- Corner column of an air shower's side cabinet, beside the front door's hinges. It runs from the base, 35 mm above ground, to the roof at 1985.
- Datum: ground, and the corner where front face and chamber wall meet. "Back" is from the front face.
- The cabinet is 300 mm wide. Its outer wall ends 40 mm back in a flange turned 20 mm inward.
- Removable panels, flush with the chamber's wall, start 122 mm back and need 16 mm of depth. Their M5 spacers sit 139 mm back, at heights 110, 530, 650, 955, 1260, 1565, 1690 and 1920.
- Door frame: M5 screws 50 mm back, at 164, 714, 1264 and 1814.
- Three hinges: three M5 screws each, 22 mm apart, 15 mm back, centred at 236, 1422 and 1722. Threaded plates 110 mm long lie behind them.
- Loads: a 35 kg door with its centre 395 mm from the hinges; 850 N when the booth is lifted.
- 300 a year.

One piece has to be post, front wall and panel seat. I fold it from 1.2 mm stainless 304, five times along its 1950 mm. The section runs from a 20 mm flange on the outer wall's seam, round a 40 mm side and the 300 mm front, to a 120 mm chamber face. There it steps in by 16 and ends in a 30 mm lip. The step lets the panels lie flush and the lip carries their spacers, while both folds stiffen the free edge.

The sheet is only one and a half turns of an M5 thread thick. The frame's screws get 6.4 mm holes for clinch nuts, and the panel spacers press into 7.1 mm holes. The hinges carry the door, whose weight pulls sideways with 35 x 9.81 x 395 / 1486 = 91 N at the top and bottom hinge. Their screws pass 5.5 mm holes into the plates behind, and two 8 mm holes a hinge take the plug welds that hold each plate.

The part in CadQuery (millimetres):

```python
"""Front hinge column.

x runs from the chamber's wall into the cabinet, z up from the ground,
and y forward from the middle of the booth: the front face is at y = 500.
"""

import math
import cadquery as cq

DEPTH, HEIGHT = 1000, 2100
SHEET = 1.2
PLATE = 2
FLANGE = 20
BASE_H, ROOF_H, CABINET_W = 35, 115, 300
FLOOR_Z = 47
ROOF_Z = HEIGHT - ROOF_H
CLEAR = {3: 3.4, 4: 4.5, 5: 5.5, 6: 6.6, 10: 11}
CLINCH_HOLE = {4: 5.4, 5: 6.4, 6: 8.7}
STANDOFF_D = {3: 4.2, 5: 7.1}
OPENING_Y, LIP_Y, REBATE = 380, 350, 16  # the rebate in which the panels lie
OUTER_SEAM_Y = 460
PANEL_SCREW_Y = 361
PANEL_SCREW_Z = ((110, 530), (650, 955, 1260, 1565), (1690, 1920))
LEAF_T = 40
FRAME_GAP = 2  # beside and above the welded frame; shims fill it and set the gaps round the leaf
OPENING_H = ROOF_Z - FLOOR_Z - FRAME_GAP - PLATE
DOOR_Z = FLOOR_Z + OPENING_H / 2
PROUD = 12
FRAME_DEPTH = 67
LEAF_IN = LEAF_T - PROUD
SEAL_GAP = 5
STOP_Y = LEAF_IN + SEAL_GAP
STOP_SCREW_Y = (STOP_Y + FRAME_DEPTH) / 2
JAMB_SCREW_Z = (-850, -300, 250, 800)
HINGE_L = 140
HINGE_Z = (-743, 443, 743)
FLAG_SCREW_Y, FLAG_SCREW_PITCH = 15, 22
PLUG_WELD_D = 8
PLUG_WELD_PITCH = 90


def pins(x, spots, d, reach=5):
    """Cylinders along X, centred on the given x, at the (y, z) spots."""
    return cq.Workplane("YZ", origin=(x - reach, 0, 0)).pushPoints(spots).circle(d / 2).extrude(2 * reach)


def at_corners(points):
    """Test for upright edges that stand on the given points of the section."""
    return lambda edge: any(math.hypot(edge.Center().x - x, edge.Center().y - y) < 0.01 for x, y in points)


def column():
    """The column's mirror image, with its front face at y = -500, before the hinges' holes are cut."""
    outline = [(CABINET_W - FLANGE, -OUTER_SEAM_Y), (CABINET_W, -OUTER_SEAM_Y), (CABINET_W, -DEPTH / 2), (0, -DEPTH / 2),
               (0, -OPENING_Y), (REBATE, -OPENING_Y), (REBATE, -LIP_Y)]
    inside = [(CABINET_W - FLANGE, -OUTER_SEAM_Y - SHEET), (CABINET_W - SHEET, -OUTER_SEAM_Y - SHEET),
              (CABINET_W - SHEET, -DEPTH / 2 + SHEET), (SHEET, -DEPTH / 2 + SHEET),
              (SHEET, -OPENING_Y - SHEET), (REBATE + SHEET, -OPENING_Y - SHEET), (REBATE + SHEET, -LIP_Y)]
    # the bend at the rebate turns the other way
    inner_bends = inside[1:5] + [outline[5]]
    outer_bends = outline[1:5] + [inside[5]]

    spacers = [(-PANEL_SCREW_Y, z) for heights in PANEL_SCREW_Z for z in heights]
    jamb_screws = [(-DEPTH / 2 + STOP_SCREW_Y, DOOR_Z + z) for z in JAMB_SCREW_Z]
    return (
        cq.Workplane("XY", origin=(0, 0, BASE_H))
        .polyline(outline + inside[::-1]).close()
        .extrude(ROOF_Z - BASE_H)
        .edges("|Z").filter(at_corners(inner_bends)).fillet(SHEET)
        .edges("|Z").filter(at_corners(outer_bends)).fillet(2 * SHEET)
        .cut(pins(REBATE + SHEET, spacers, STANDOFF_D[5]))
        .cut(pins(0, jamb_screws, CLINCH_HOLE[5]))
    )


def make_front_hinge_column():
    flag_y = DEPTH / 2 - FLAG_SCREW_Y
    flags = [DOOR_Z + z - HINGE_L / 4 for z in HINGE_Z]
    flag_screws = [(flag_y, z + i * FLAG_SCREW_PITCH) for z in flags for i in (-1, 0, 1)]
    plug_welds = [(flag_y, z + side * PLUG_WELD_PITCH / 2) for z in flags for side in (-1, 1)]
    return (
        column().mirror("XZ")
        .cut(pins(0, flag_screws, CLEAR[5]))
        .cut(pins(0, plug_welds, PLUG_WELD_D))
    )


result = make_front_hinge_column()
```
